- The job: end a swimming snake robot in an upright blade that pushes water sideways.
- Datum: last joint's axis; x aft, z up. The frame's end face is at x 98, 60 wide, z 4–84.
- Two tongues stand out of that face, 12 long and 28 wide, at z 4–9 and z 66–72.
- Screws at x 104, y ±9: M3 × 10 from above into threads that start at z 72; M3 × 10 countersunk from below, heads flush at z 4.
- Foam tabs flank the root at x 98–112; their inner faces are at y ±27.
- A Ø3.6 cable rises through the lower tongue at x 105 and turns forward into the frame.
- Tip no further aft than x 400.
- Load: the joint's 3.1 N m, at worst all at the tip.
- It must neither trap air nor hold water when lifted out. Fresh water, outdoors.
- Two needed a year.

A shape that goes from a box to a blade is easiest to print, so the fin is sintered in PA12.

- It runs from 52 × 78 mm at the root to 5 × 58 mm at x 290, 192 mm long. At the foam tabs it stays within 53 mm.
- A force at the tip is 3.1 / 0.29 = 10.7 N, or 2.1 N m at the root. Over screws 18 mm apart, above and below, that is about 57 N each.
- The root is therefore solid for 14 mm round the tongues' pockets, with a 42 × 46 mm window for cable and water. Behind it the shell is 2 mm thick, and the last 24 mm are solid.
- The upper screws sit in 6.5 mm wells with 4 mm of nylon under their heads. The lower ones enter inserts.
- Four 5 mm drains below and a 3 mm vent at the top let it flood and empty. The hollow's roof reaches z 79.4 and the vent's top edge is at z 79.5, so the air finds its way out when the fin lies level; a vent 2 mm lower would keep about 1.7 cm³ in.

CAD program (build123d, mm):

```python
"""Tail fin."""

from build123d import *

M3_CLEAR = 3.4
WELL_D = 6.5  # room for an ISO 4762 M3 head
INSERT_D = 4
INSERT_L = 6
INSERT_HOLE = 8
PRINT_PLAY = 0.3
WIDTH = 60
FLOOR_Z = 9
DECK_Z = 84
TAIL_END, TONGUE_L, TONGUE_W, TONGUE_Z = 98, 12, 28, 66
FIN_SCREWS = [(TAIL_END + TONGUE_L / 2, y) for y in (-9, 9)]
FIN_SEAT_Z = 76
FIN_WINDOW, FIN_WINDOW_Z = (42, 46), 43
SHELL = 2
FIN_ROWS = [(TAIL_END, 52, 4, 82, 8), (122, 53, 4, 81, 9), (146, 51, 5, 80, 10), (170, 38, 7, 78, 10), (194, 26, 8, 77, 9),
            (218, 23, 7, 77, 9), (242, 21, 6, 77, 8), (266, 16, 6, 76, 6), (290, 5, 12, 70, 2)]
DRAIN_D = 5
VENT, VENT_Z = 3, 78  # lets the air out as the fin floods; its top edge is just above the hollow's roof
WELL_X = 105
HARNESS_SLOT = (8, 5)
UP = (Align.CENTER, Align.CENTER, Align.MIN)


def level(z, points):
    return [(x, y, z) for x, y in points]


def block(x0, x1, y0, y1, z0, z1):
    return Solid.make_box(x1 - x0, y1 - y0, z1 - z0, Plane((x0, y0, z0)))


def lofted(rows, wall=0):
    """A smooth body along x through rounded sections; with a wall, the room inside it."""
    with BuildPart() as body:
        for x, wide, low, high, corner in rows:
            with BuildSketch(Plane.YZ.offset(x)):
                with Locations((0, (low + high) / 2)):
                    RectangleRounded(wide - 2 * wall, high - low - 2 * wall, corner - wall)
        loft()
    return body.part


def harness_slot(x0, x1, top):
    """The harness rises into the tail through its lower tongue and the fin's root"""
    return block(x0, x1, -HARNESS_SLOT[1] / 2, HARNESS_SLOT[1] / 2, 0, top)


def vent(x, depth):
    """A hole from the root face at x into the top of the hollow, and a groove across that face to both sides."""
    with BuildPart() as passage:
        with BuildSketch(Plane.YZ.offset(x)):
            with Locations((0, VENT_Z)):
                Circle(VENT / 2)
        extrude(amount=depth)
        with Locations((x, 0, VENT_Z)):
            Box(VENT, WIDTH, VENT + 1)
    return passage.part


pocket, half = TAIL_END + TONGUE_L + PRINT_PLAY, TONGUE_W / 2 + PRINT_PLAY
with BuildPart() as room:
    add(lofted(FIN_ROWS[:-1], SHELL))
    add(block(TAIL_END - 1, pocket + SHELL, -WIDTH, WIDTH, 0, DECK_Z), mode=Mode.SUBTRACT)
with BuildPart() as fin:
    add(lofted(FIN_ROWS))
    add(room.part, mode=Mode.SUBTRACT)
    with BuildSketch(Plane.YZ.offset(TAIL_END)):  # the root is open to the frame
        with Locations((0, FIN_WINDOW_Z)):
            RectangleRounded(*FIN_WINDOW, 6)
    extrude(amount=TONGUE_L + 2 * SHELL, mode=Mode.SUBTRACT)
    add(harness_slot(TAIL_END, WELL_X + HARNESS_SLOT[0] / 2, FIN_WINDOW_Z), mode=Mode.SUBTRACT)
    add(block(TAIL_END, pocket, -half, half, 0, FLOOR_Z), mode=Mode.SUBTRACT)
    add(block(TAIL_END, pocket, -half, half, TONGUE_Z - 2, TONGUE_Z + INSERT_L), mode=Mode.SUBTRACT)
    with Locations(*level(FLOOR_Z, FIN_SCREWS)):
        Cylinder(INSERT_D / 2, INSERT_HOLE, align=UP, mode=Mode.SUBTRACT)
    with Locations(*level(DECK_Z, FIN_SCREWS)):
        CounterBoreHole(M3_CLEAR / 2, WELL_D / 2, DECK_Z - FIN_SEAT_Z, DECK_Z - TONGUE_Z)
    with Locations(*[(row[0], 0, 0) for row in FIN_ROWS[1:-1:2]]):  # drains
        Cylinder(DRAIN_D / 2, 20, align=UP, mode=Mode.SUBTRACT)
    add(vent(TAIL_END, TONGUE_L + 2 * SHELL), mode=Mode.SUBTRACT)

result = fin.part
```
